- The tube that brings boost air from a side-facing rubber hose into the top of a wastegate actuator.
- Datum: the floor of a round socket in the actuator's cap, on the axis. The socket is 6.1 mm wide and 4 mm deep, with a 3.5 mm port in its floor. The tube is brazed in.
- The cap's top face is level with the socket's mouth. The hose, up to 12 mm outside, must pass above it.
- At the hose end a separate barb is brazed in: a 4.5 mm shank, 3 mm long, under a head 4.5 mm long. The barb's tip should come 23 mm from the axis.
- Headroom: 32 mm above the datum.
- 3 bar, 160 °C, salt spray; a fitter tugs at the hose.
- One per actuator, 50,000 a year.

The socket and the barb's shank settle the section: 6 mm outside with a 0.7 mm wall leaves a 4.6 mm bore, so both brazed laps have 0.1 mm of play on the diameter. Mild steel S235 bends and brazes well.

One bend turns the air sideways. Its radius is 9 mm, one and a half diameters, which keeps the tube from flattening. The outlet's axis is 18 mm above the datum, so a 12 mm hose passes 8 mm above the cap's face, and the tube's top stays at 21 mm.

Both ends need straight lengths for the bender's clamps and for the laps. There are 9 mm at the foot, of which 4 mm stand in the socket, and 9.5 mm at the hose end. The tube reaches 18.5 mm from the axis and the barb's head adds the last 4.5 mm. The outer edges are chamfered 0.3 mm to enter the socket easily. Zinc plating follows brazing.

CAD program (FreeCAD, mm):

```python
"""Nipple."""

import FreeCAD as App
import Part
from FreeCAD import Vector

TUBE_D = 6
NIPPLE_REACH = 23
BARB_L = 4.5
TUBE_WALL, TUBE_BEND, NIPPLE_H, TUBE_CHAMFER = 0.7, 9, 18, 0.3
TUBE_REACH = NIPPLE_REACH - BARB_L

outer_r = TUBE_D / 2
inner_r = TUBE_D / 2 - TUBE_WALL

riser_h = NIPPLE_H - TUBE_BEND
riser = Part.makeCylinder(outer_r, riser_h)
foot = [e for e in riser.Edges if e.CenterOfMass.z < 1e-6]
riser = riser.makeChamfer(TUBE_CHAMFER, foot)
riser = riser.cut(Part.makeCylinder(inner_r, riser_h))

bend_start = Vector(0, 0, riser_h)
disc = Part.Face(Part.Wire(Part.makeCircle(outer_r, bend_start)))
bore = Part.Face(Part.Wire(Part.makeCircle(inner_r, bend_start)))
ring = disc.cut(bore).Faces[0]
bend = ring.revolve(Vector(TUBE_BEND, 0, riser_h), Vector(0, 1, 0), 90)

outlet_start = Vector(TUBE_BEND, 0, NIPPLE_H)
outlet_l = TUBE_REACH - TUBE_BEND
outlet = Part.makeCylinder(outer_r, outlet_l, outlet_start, Vector(1, 0, 0))
tip = [e for e in outlet.Edges if e.CenterOfMass.x > TUBE_REACH - 1e-6]
outlet = outlet.makeChamfer(TUBE_CHAMFER, tip)
outlet = outlet.cut(Part.makeCylinder(inner_r, outlet_l, outlet_start, Vector(1, 0, 0)))

tube = riser.fuse(bend).fuse(outlet).removeSplitter()

result = tube
Part.show(result)
```
